We need a removable panel to close one long side of a machine stand. Heights are from the floor, lengths from the middle of the panel.

- It covers 20 to 635 mm in height; the table's underside is at 645.
- On one side of the machine the edge of a fixed tray runs along the whole panel, 3 mm in front of its face. The tray's underside is at 597.
- At each end it meets an end panel. The outer faces of the two end panels are 871 mm apart.
- Each end panel has a flange 28 mm deep that lies flat behind your panel. It carries M4 nuts at ±420.5 mm, at heights 66 and 532. Lips 20 mm deep run along the end panel's top and bottom edges.
- The stand's frame is more than 100 mm behind.

The panel carries nothing, but it gets kicked and wiped down. Staff remove it with a hex key. Two per machine, 400 a year.

A flat sheet of 871 × 615 mm would drum and dent, so the top and bottom edges are bent back into 20 mm lips. The sheet is 1.5 mm DC01 steel, laser-cut, bent, deburred and powder-coated.

The lips cannot run the full length, because the end panels' flanges reach 28 mm in behind the corners. They stop 31 mm short of each end, which leaves 3 mm of air. Over those last 31 mm the sheet stays flat and lies on the flange. Its edge there is 4 mm lower at the top and 4 mm higher at the bottom, clear of the bends.

Four M4 screws go into the nuts. Their holes are 5.5 mm, so the panel can shift 0.75 mm each way to suit bent parts and paint, and a button head still covers the hole.

On the tray's side the panel does not pull straight off, as its top 38 mm stand behind the tray. With the screws out, staff let it down 20 mm to the floor and swing its foot out by about 170 mm; the top then passes under the tray. The tilt takes up about 1.5 of the 3 mm in front.

The part in build123d (millimetres):

```python
"""Side panel."""

import math
from functools import cache
from typing import NamedTuple
from build123d import *

BACK = Vector(0, 1, 0)
UP = Vector(0, 0, 1)
FRONT = -BACK
TABLE_Y = (0, 1041)
MID_Y = TABLE_Y[1] / 2
BASE_X, BASE_Y, BASE_Z = (85, 1191), (85, 956), (20, 635)
SHEET, BASE_RETURN, BASE_LIP = 1.5, 28, 20
SIDE_SCREW_Z = (66, 532)
CLEARANCE = {2.9: 3.4, 3: 3.4, 4: 4.5, 5: 5.5, 6: 6.6, 8: 9, 12: 13.5}
BUTTON = "ISO7380"
SUNK = "ISO10642"


def mid(ends):
    return (ends[0] + ends[1]) / 2


def span(ends):
    return ends[1] - ends[0]


def about(centre, size):
    return centre - size / 2, centre + size / 2


def frame(origin, up=UP, along=None):
    return Location(Plane(origin, x_dir=along, z_dir=up))


class Seat(NamedTuple):
    """A place on a body of the machine; here that is the fixed frame."""
    body: str
    place: Location

    def at(self, origin=(0, 0, 0), up=UP, along=None, body=None):
        return Seat(body or self.body, self.place * frame(origin, up, along))

    def by(self, place, body=None):
        return Seat(body or self.body, self.place * place)

    def point(self, p=(0, 0, 0)):
        return [round(v, 4) for v in (self.place * Pos(*p)).position]

    def way(self, v=UP):
        return [round(b - a, 4) for a, b in zip(self.point(), self.point(v))]


class Screws(NamedTuple):
    """A row of like screws: their heads bear at seats, and they clamp grip in the direction way."""
    name: str
    kind: str
    d: float
    length: float
    grip: float
    way: Vector
    seats: list
    on: list


MACHINE = Seat("frame", Rot(0, 0, 90))
SIDE_PANELS = [MACHINE.at((x, MID_Y, 0), UP, along) for x, along in zip(BASE_X, (FRONT, BACK))]
SIDE_PANEL_SCREWS = Screws("Side panel screw", BUTTON, 4, 8, SHEET, BACK, [(x, 0, z) for x in about(0, span(BASE_Y) - 30) for z in SIDE_SCREW_Z], SIDE_PANELS)


def outline(plane, points):
    """A sketch through corners (u, v) or (u, v, radius)."""
    with BuildSketch(plane) as sketch:
        Polygon(*[p[:2] for p in points], align=None)
        for u, v, *radius in points:
            if radius and radius[0] > 0:
                fillet(sketch.vertices().sort_by_distance((u, v, 0))[0], radius[0])
    return sketch.sketch


def left_of(points, by, closed=True):
    """The same corners moved to the left of their path, with concentric radii."""
    moved = []
    for k, p in enumerate(points):
        here = Vector(*p[:2])
        into = (here - Vector(*points[k - 1][:2])).normalized() if closed or k else None
        onward = (Vector(*points[(k + 1) % len(points)][:2]) - here).normalized() if closed or k + 1 < len(points) else into
        into = onward if into is None else into
        q = here + UP.cross(into + onward) * (by / (1 + into.dot(onward)))
        moved.append((q.X, q.Y, p[2] - math.copysign(1, into.cross(onward).Z) * by if len(p) > 2 else 0))
    return moved


def folded(plane, path, thickness):
    """The section of a bent sheet that lies to the left of path; a corner without a radius is bent at one thickness."""
    turn = lambda a, b, c: (b[0] - a[0]) * (c[1] - b[1]) - (b[1] - a[1]) * (c[0] - b[0])
    bends = [b if len(b) > 2 else (*b, thickness * (2 if turn(a, b, c) > 0 else 1)) for a, b, c in zip(path, path[1:], path[2:])]
    path = [path[0][:2], *bends, path[-1][:2]]
    return outline(plane, path + left_of(path, thickness, False)[::-1])


def block(x, y, z, mode=Mode.ADD):
    with Locations((mid(x), mid(y), mid(z))):
        Box(abs(span(x)), abs(span(y)), abs(span(z)), mode=mode)


def rod(d, starts, way, length, mode=Mode.ADD):
    with Locations(*[frame(p, way) for p in starts]):
        Cylinder(d / 2, length, align=(Align.CENTER, Align.CENTER, Align.MIN), mode=mode)


def bore(d, starts, way, depth):
    rod(d, starts, way, depth, Mode.SUBTRACT)


def ahead(screws, by, place=Location()):
    """The points that lie so far past the screws' heads, and the screws' direction."""
    origin = place.position
    return [(place * Pos(Vector(p) + screws.way * by)).position for p in screws.seats], (place * Pos(screws.way)).position - origin


def clear(screws, *places, d=None, sunk=0, past=0):
    """Clearance holes for a row of screws, with their countersinks or counterbores."""
    for place in places or [Location()]:
        bore(d or CLEARANCE[screws.d], *ahead(screws, -0.5, place), screws.grip + past + 0.5)
        if sunk:
            bore({2.9: 7, 5: 9, 6: 10.5, 8: 14}[screws.d], *ahead(screws, -sunk, place), sunk)
        if screws.kind == SUNK:
            seats, way = ahead(screws, 0, place)
            with Locations(*[frame(p, way) for p in seats]):
                Cone(1.12 * screws.d, 0, 1.12 * screws.d, align=(Align.CENTER, Align.CENTER, Align.MIN), mode=Mode.SUBTRACT)


@cache
def make_side_panel():
    with BuildPart() as panel:
        block(about(0, span(BASE_Y)), (0, SHEET), (BASE_Z[0] + 2 * SHEET + 1, BASE_Z[1] - 2 * SHEET - 1))
        extrude(folded(Plane.YZ, [(BASE_LIP, BASE_Z[1]), (0, BASE_Z[1]), (0, BASE_Z[0]), (BASE_LIP, BASE_Z[0])], SHEET), span(BASE_Y) / 2 - BASE_RETURN - 3, both=True)
        clear(SIDE_PANEL_SCREWS, d=5.5)
    return panel.part


result = make_side_panel()
```
